- Job: the middle length of a vessel's submerged round hull. It holds the sea out and is also the wall of a diesel tank.
- Datum: its forward end, on the hull's axis.
- It butts on equal round shells, 750 mm outside, at 0 and 1,980 mm.
- Inside, bulkheads end at 1,020 and 1,160 mm. Frames stand at about 510 and 1,520 mm and behind both end joints.
- A ballast keel's box post, 140 mm across by 120 mm along with 20 mm corners, enters from straight below, centred at 1,080 mm. It is also welded to the bulkhead ahead of it, which takes most of its side load.
- Two struts stand along the top, over the first 155 mm and from 1,616 mm to the after end.
- Sea: salt water, 1.4 m deep at the lowest point.
- Six a year.

Water 1.4 m deep presses with 14 kPa. On a 375 mm radius a 5 mm wall bears 0.014 × 375 / 5, about 1 MPa, so pressure doesn't decide the wall; 5 mm gives the frames, struts and keel something sound to be welded to.

I laser-cut the shell flat from 5052-H32 plate, which stands salt water and welds well, and roll it into one tube. The blank is about 2,340 × 1,980 mm and comes out of a plate 2 m wide. Six a year would never pay for an extrusion of this size.

One lengthwise seam closes it, with a 1 mm gap for the weld. The post needs the bottom, so the seam goes on top, as far from the keel as it can. It then runs under both struts and has to be welded and dressed before they stand on it.

The only opening is the post's. Laser and rolls hold a few tenths at best, and an extruded box of this size can be 1 mm too wide, so with a close fit of 0.05 mm on each side the post may not go in. I cut the opening 142 × 122 mm with 21 mm corners, measured straight across at the inside of the wall. That leaves 1 mm on each side, which the weld bridges as it does at the seam; along the post's two flanks the square-cut edges open to about 2 mm at the outside.

CAD program (CadQuery, mm):

```python
"""Middle shell, drawn where it lies in the vessel: x to port, y aft from the bow, z up from the waterline.

Its forward end, the brief's datum, is at y = 2380, and the hull's axis at x = 0, z = -1025.
"""

import cadquery as cq

ALONG_Y = (0, 1, 0)
HULL_R, HULL_SKIN, AXIS_Z = 375, 5, -1025
BARREL_FRONT, SHELL_LENGTH = 400, 1980
COFFERDAM_Y = 3400
POST_WIDE = 140
POST_LONG = 120
POST_CORNER = 20
POST_GAP = 1  # on each side of the post, for the weld to bridge
POST_Y = COFFERDAM_Y + POST_LONG / 2

number = 2

front, inside = BARREL_FRONT + (number - 1) * SHELL_LENGTH, HULL_R - HULL_SKIN

post_room = (
    cq.Workplane("XY", origin=(0, POST_Y, AXIS_Z - HULL_R))
    .box(POST_WIDE + 2 * POST_GAP, POST_LONG + 2 * POST_GAP, HULL_R)
    .edges("|Z")
    .fillet(POST_CORNER + POST_GAP)
)

# the seams are staggered: the middle one lies on top, away from the keel
seam = cq.Workplane("XY", origin=(0, front, AXIS_Z)).box(1, SHELL_LENGTH, HULL_R, centered=(True, False, False))

form = (
    cq.Workplane(cq.Plane(origin=(0, front, AXIS_Z), xDir=(0, 0, 1), normal=ALONG_Y))
    .circle(inside)
    .extrude(SHELL_LENGTH)
    .cut(seam)
    .cut(post_room)
)

# the barrel's face, thickened outward, so that its edges are square to the sheet
skin = form.faces(cq.selectors.AreaNthSelector(-1)).val()
result = cq.Workplane(obj=skin.thicken(HULL_SKIN).fix())
```
